This is a spraying drone's central frame. Datum: centre, on the arm axes; z up, nose −y; mm.

- Six ready-made octagonal arm sockets must stay captive, every 60° from +x, radius 58 to 147. They are 38.3 across flats outside, tapering 0.6° a side inward. M3 screws enter from below at radii 79 and 97, from above at 108 and 124; heads seat 20.3 from the axis.
- Canopy: M3 above each arm, radius 138, z 28.5; rim gasket at z 22.
- Deck: M3 at (±8, ±68), z 22.
- Wiring board, 57 to its flats: (±45.5, ±26.3), z −33. The same screws hold a cover below it, whose gasket, 58.3 to 61.8 to the flats, seals against the body at z −37.
- Legs, z −25: 3.5 mm screws at (±72.7, ±48 and ±66), (±98.7, ±41 and ±73).
- Plug bracket: (±29, 104), z −37.
- Camera panel, nose: x ±24, z −16.
- Cable holes, nose and tail: 10 wide, z 8.

Each arm lifts 117 N at radius 814. Hosed daily. 3,000 a year.

Sockets that point six ways can't leave a plain two-part mould. Since they come ready-made, I injection mould the body over them in PA6-GF30, and only the holes in nose and tail need slides. Each socket goes into the mould with a fitting steel plug inside, or the melt would crush its 2 mm walls; the plug is drawn out through the mouth afterwards.

Each arm brings 117 N x 667 mm = 78 N m to the outer wall. Over an 89 mm socket that is a couple of about 0.9 kN, up at the mouth and down at the inner end. The body is therefore 59 mm deep, with a grid of 1.6 mm ribs above and below every socket and a 3.3 mm outer wall. The pockets between the ribs open up or down with 0.6 degrees of draft, so they need no slides.

A twelve-sided well through the middle takes the wiring board. Canopy and deck come off for service, so their bosses have 4 mm holes for brass inserts. Legs, board, plug bracket and camera panel get pilots for tapping screws.

CAD program (build123d, mm):

```python
"""Body."""

import math
from build123d import *

ARM_COUNT = 6
ARM_STEP = 360 / ARM_COUNT
ARM_Z = 477  # arm plane above the floor
DRAFT = 0.6
M3_CLEAR = 3.4
PILOT_29, PILOT_35 = 2.3, 2.8  # pilots of the tapping screws
INSERT_D = 4
BODY_R, FACE_HALF = 147, 31  # the six arm faces
NOTCH = (114, 48)
BODY_TOP, BODY_KNEE, BODY_BOTTOM, BODY_BEVEL = 22, -25, -37, 10
WALL, OUTER_WALL, RIB = 3, 3.3, 1.6
WELL_R = 58  # wiring well, from the centre to the flats
ARM_AF = 32
ARM_FLAT = 14
SOCKET_HALF = 21
LINER_AF = 38.3
ROOT_SCREWS = [(-1, 79), (-1, 97), (1, 108), (1, 124)]  # from below (-1) and above (1), so that they draw the arm the way its lift does
GRID_RIBS, GRID_END, BEVEL_SLOTS, BEVEL_PITCH = (79, 97, 115), 133, 5, 7.2  # the ribs lie over and under each arm, the rest only under it
ROOT_SEAT = 20.3
CROSS_RIB_Y = 82
POST_AT = (45.5, 26.3)  # four posts in the well carry the power board
BOARD_TOP = -33
DECK_SCREW = (8, 68)
BAY_Y, BAY_FLOOR = 121, -4  # cable bays behind nose and tail
CABLE_HOLE_Z, CABLE_HOLE_D = 8, 10
PLUG_Y = 104
PLUG_SCREW_X = 29
CANOPY_SCREW_R, CANOPY_POST_Z = 138, 28.5
GASKET_W = 3.5
PANEL_SCREW = (24, -16)
LEG_Y = 57
SPLAY = 20
SKID_X = 250
CUSHION_D = 34
SKID_Z = CUSHION_D / 2
LEG_SCREWS = [(x, s * y) for x, y in ((-19, 9), (7, 16)) for s in (-1, 1)]  # from the leg's top


def sin(angle):
    return math.sin(math.radians(angle))


def cos(angle):
    return math.cos(math.radians(angle))


def tan(angle):
    return math.tan(math.radians(angle))


def turn(point, angle):
    x, y = point
    return x * cos(angle) - y * sin(angle), x * sin(angle) + y * cos(angle)


def leg_x(z):
    return SKID_X - (z - SKID_Z) * tan(SPLAY)


LEG_TOP_Z = ARM_Z + BODY_KNEE
LEG_TOP_X = leg_x(LEG_TOP_Z)
NOSE_X, NOSE_Y = turn((BODY_R, FACE_HALF), ARM_STEP)


def rect(x0, x1, y0, y1):
    return [(x0, y0), (x1, y0), (x1, y1), (x0, y1)]


def both_sides(half):
    """Completes the half at x > 0, listed with y rising."""
    return half + [(-x, y) for x, y in reversed(half)]


def four_sides(quarter):
    return both_sides([(x, -y) for x, y in reversed(quarter)] + quarter)


def quadrants(x, y):
    return [(x, y), (-x, y), (-x, -y), (x, -y)]


def twelve_sides(flat_r):
    return [turn((flat_r / cos(15), 0), 15 + 30 * k) for k in range(12)]


def inset(outline, by):
    corners = []
    for before, here, after in zip(outline[-1:] + outline, outline, outline[1:] + outline[:1]):
        a, b = (Vector(*here) - Vector(*before)).normalized(), (Vector(*after) - Vector(*here)).normalized()
        shift = (a + b) * (by / (1 + a.dot(b)))
        corners.append((here[0] - shift.Y, here[1] + shift.X))
    return corners


def trimmed(outline, *limits):
    """What is left of an outline; each limit (direction, distance) keeps what lies at least that far along that direction."""
    for angle, least in limits:
        kept = []
        for p, q in zip(outline, outline[1:] + outline[:1]):
            a, b = turn(p, -angle)[0] - least, turn(q, -angle)[0] - least
            if a >= 0:
                kept.append(p)
            if a * b < 0:
                kept.append(tuple(u + (v - u) * a / (a - b) for u, v in zip(p, q)))
        outline = kept
    return outline


def between_ribs(start, ribs, end):
    return list(zip([start, *(r + RIB / 2 for r in ribs)], [*(r - RIB / 2 for r in ribs), end]))


BODY_OUTLINE = four_sides([(BODY_R, FACE_HALF), NOTCH, turn((BODY_R, -FACE_HALF), ARM_STEP), (NOSE_X, NOSE_Y)])
ARM_OUTLINE = four_sides([(ARM_AF / 2, ARM_FLAT / 2), (ARM_FLAT / 2, ARM_AF / 2)])


def prism(outline, z0, z1, draft=0.0, corner=0.0, on=Plane.XY):
    """An outline at z0, extruded to z1 and narrowing by the draft."""
    with BuildPart() as feature:
        with BuildSketch() as sketch:
            Polygon(*outline, align=None)
            if corner:
                fillet(sketch.vertices(), corner)
        extrude(amount=abs(z1 - z0), taper=draft)
    solid = feature.solid() if z1 > z0 else feature.solid().mirror(Plane.XY)
    return solid.moved(on.location * Pos(0, 0, z0))


def post(at, d, z0, z1, draft=0.0, on=Plane.XY):
    """A round boss or pin of diameter d at z0, narrowing by the draft to z1."""
    base, length = Plane((*at, z0), x_dir=(1, 0, 0), z_dir=(0, 0, z1 - z0)), abs(z1 - z0)
    solid = Solid.make_cone(d / 2, d / 2 - length * tan(draft), length, base) if draft else Solid.make_cylinder(d / 2, length, base)
    return solid.moved(on.location)


def join(*features):
    add(list(features))


def cut(*features):
    add(list(features), mode=Mode.SUBTRACT)


def socket_skin(flats):
    """An octagon whose sides lean in from the parting."""
    half = inset(ARM_OUTLINE, (ARM_AF - flats) / 2)[:4]
    return both_sides([*half[:2], (flats / 2 + 0.3, 0), *half[2:]])


OPEN_SIDE = {1: BODY_TOP + 1, -1: BODY_BOTTOM - 1}


def in_quadrants(cell):
    flipped = [(x, -y) for x, y in reversed(cell)]
    return [cell, flipped, *([turn(p, 180) for p in c] for c in (cell, flipped))]


def body_wall():
    return prism(BODY_OUTLINE, BODY_TOP, BODY_KNEE, DRAFT)


def body_well():
    return prism(twelve_sides(WELL_R + 0.6), BODY_BOTTOM - 1, BODY_TOP + 1, DRAFT)


def liner_form():
    """The outside of the liner along +x, flush with the body's wall and with the well."""
    with BuildPart() as form:
        join(prism(socket_skin(LINER_AF), BODY_R + 1, WELL_R - 1, DRAFT, on=Plane.YZ))
        add(body_wall(), mode=Mode.INTERSECT)
        cut(body_well())
    return form.solid()


def corridor_pockets():
    """The grid of ribs over and under the socket along +x, and the row of slots in the bevel below its mouth."""
    half, first = SOCKET_HALF - 2, -BEVEL_PITCH * BEVEL_SLOTS / 2
    under, over = ([rect(*row, *lane) for row in between_ribs(WELL_R + WALL + 1, GRID_RIBS, end) for lane in between_ribs(-half, [-8, 8], half)]
                   for end in (GRID_END, BODY_R - GASKET_W))
    slots = [rect(GRID_END + RIB, BODY_R - OUTER_WALL, first + BEVEL_PITCH * k + RIB / 2, first + BEVEL_PITCH * (k + 1) - RIB / 2) for k in range(BEVEL_SLOTS)]
    with BuildPart() as pockets:
        join(*[prism(cell, OPEN_SIDE[-1], -12, DRAFT) for cell in under + slots], *[prism(cell, OPEN_SIDE[1], 12, DRAFT) for cell in over])
        cut(prism(inset(ARM_OUTLINE, ARM_AF / 2 - SOCKET_HALF), WELL_R, BODY_R, on=Plane.YZ),
            *[post((x, 0), 10.4, 0, OPEN_SIDE[side], DRAFT) for side, x in ROOT_SCREWS])
    return pockets.solids()


def wall_holes(side, outside=NOSE_Y):
    """The cable hole in the nose (1) or tail (-1) wall, and the pilots of the camera panel's screws."""
    pilots = [post((s * PANEL_SCREW[0], PANEL_SCREW[1]), PILOT_29, outside, NOSE_Y - 11.5, on=Plane.XZ) for s in (-1, 1) if side > 0]
    return [post((0, CABLE_HOLE_Z), CABLE_HOLE_D, side * outside, side * (NOSE_Y - 5), on=Plane.XZ), *pilots]


inside = inset(BODY_OUTLINE, OUTER_WALL)
quarter = trimmed(inside, (90, SOCKET_HALF), (0, 1))
side = trimmed(quarter, (ARM_STEP - 90, SOCKET_HALF), (30, WELL_R + WALL))
screw_x = sorted({LEG_TOP_X + x for x, _ in LEG_SCREWS})
side_rows = between_ribs(0, [NOTCH[1] - 3.5, LEG_Y + LEG_SCREWS[-1][1]], BODY_R)
side_cells = [trimmed(side, (0, x0), (180, -x1), (90, y0), (270, -y1))
              for (y0, y1), ribs in zip(side_rows, (screw_x, screw_x[:1], [])) for x0, x1 in between_ribs(0, ribs, BODY_R)]
end = trimmed(inside, (90, WELL_R + WALL), (30, SOCKET_HALF), (150, SOCKET_HALF))
end_rows = between_ribs(0, (CROSS_RIB_Y, PLUG_Y), BAY_Y - 2.5)
end_cells = [trimmed(end, (90, y0), (270, -y1), (0, x0), (180, -x1))
             for (y0, y1), ribs, far in zip(end_rows, ([0], [0], [-PLUG_SCREW_X, 0, PLUG_SCREW_X]), (20, 34, 43))
             for x0, x1 in between_ribs(-far, ribs, far)]
bay = trimmed(end, (90, BAY_Y))
bay_cells = [trimmed(bay, (0, x0), (180, -x1)) for x0, x1 in between_ribs(-BODY_R, [PANEL_SCREW[0] * k / 2 for k in range(-3, 4)], BODY_R)]
seat = trimmed(rect(0, BODY_R + 5, SOCKET_HALF, BODY_R), (ARM_STEP - 90, SOCKET_HALF), (30, WELL_R + WALL))
knee = inset(BODY_OUTLINE, (BODY_TOP - BODY_KNEE) * tan(DRAFT))
leg_screws = [p for x, y in LEG_SCREWS for p in quadrants(LEG_TOP_X + x, LEG_Y + y)]
plug_screws = [(s * PLUG_SCREW_X, PLUG_Y) for s in (-1, 1)]
with BuildPart() as body:
    join(body_wall())
    with BuildSketch(Plane.XY.offset(BODY_KNEE)):
        Polygon(*inset(knee, 0.02), align=None)
    with BuildSketch(Plane.XY.offset(BODY_BOTTOM)):
        Polygon(*inset(knee, BODY_BEVEL), align=None)
    loft(ruled=True)
    cut(body_well(), *[prism(cell, BODY_BOTTOM - 1, BODY_KNEE, 3) for cell in in_quadrants(seat)])
    # Six arm sockets, each with two screws from above and two from below
    with PolarLocations(0, ARM_COUNT):
        cut(liner_form(), *[post((x, 0), M3_CLEAR, 0, side * ROOT_SEAT) for side, x in ROOT_SCREWS],
            *[post((x, 0), 6.8, OPEN_SIDE[side], side * ROOT_SEAT, DRAFT) for side, x in ROOT_SCREWS])
    # Grid ribs
    pockets = corridor_pockets()
    ends = [*[prism(cell, BODY_BOTTOM - 1, BODY_TOP - WALL, DRAFT) for cell in end_cells], prism(bay, BODY_TOP + 1, BAY_FLOOR, DRAFT),
            *[prism(cell, BODY_BOTTOM - 1, BAY_FLOOR - WALL, DRAFT) for cell in bay_cells]]
    cut(*[p.rotate(Axis.Z, ARM_STEP * k) for p in pockets for k in range(ARM_COUNT)], *ends, *[p.rotate(Axis.Z, 180) for p in ends],
        *[prism(c, BODY_TOP + 1, BODY_KNEE + WALL, DRAFT) for cell in side_cells for c in in_quadrants(cell)])
    # Bosses, then their holes
    canopy_screws = [turn((CANOPY_SCREW_R, 0), ARM_STEP * k) for k in range(ARM_COUNT)]
    join(*[post(p, 8, BODY_KNEE + 1, -9, DRAFT) for p in leg_screws],
         *[post(p, 8.6, BODY_TOP, BOARD_TOP, DRAFT) for p in quadrants(*POST_AT)],
         *[post(p, 8.2, BODY_TOP, BODY_TOP - 10, DRAFT) for p in quadrants(*DECK_SCREW)],
         *[prism(web, BODY_TOP, BOARD_TOP, DRAFT) for web in in_quadrants([turn(p, 30) for p in rect(WELL_R - 4, WELL_R + 2, -2.4, 2.4)])],
         *[post(p, 8.6, BODY_TOP - 1, BODY_BOTTOM, DRAFT) for p in plug_screws],
         *[post(p, 8.6, SOCKET_HALF - 1, CANOPY_POST_Z, DRAFT) for p in canopy_screws],
         *[prism(rect(s * PANEL_SCREW[0] - 3, s * PANEL_SCREW[0] + 3, 2 - NOSE_Y, 14 - NOSE_Y), BAY_FLOOR - 1, PANEL_SCREW[1] - 4, DRAFT) for s in (-1, 1)])
    cut(*[post(p, PILOT_35, BODY_KNEE, -11) for p in leg_screws],
        *[post(p, INSERT_D, BODY_TOP, BODY_TOP - 8) for p in quadrants(*DECK_SCREW)],
        *[post(p, 5.4, BODY_TOP, BOARD_TOP + 11.5, DRAFT) for p in quadrants(*POST_AT) + plug_screws],
        *[post(p, PILOT_29, BOARD_TOP, BOARD_TOP + 10) for p in quadrants(*POST_AT)],
        *[post(p, PILOT_29, BODY_BOTTOM, BODY_BOTTOM + 11.5) for p in plug_screws],
        *[post(p, INSERT_D, CANOPY_POST_Z, CANOPY_POST_Z - 8) for p in canopy_screws],
        *wall_holes(1), *wall_holes(-1))

result = body.part
```
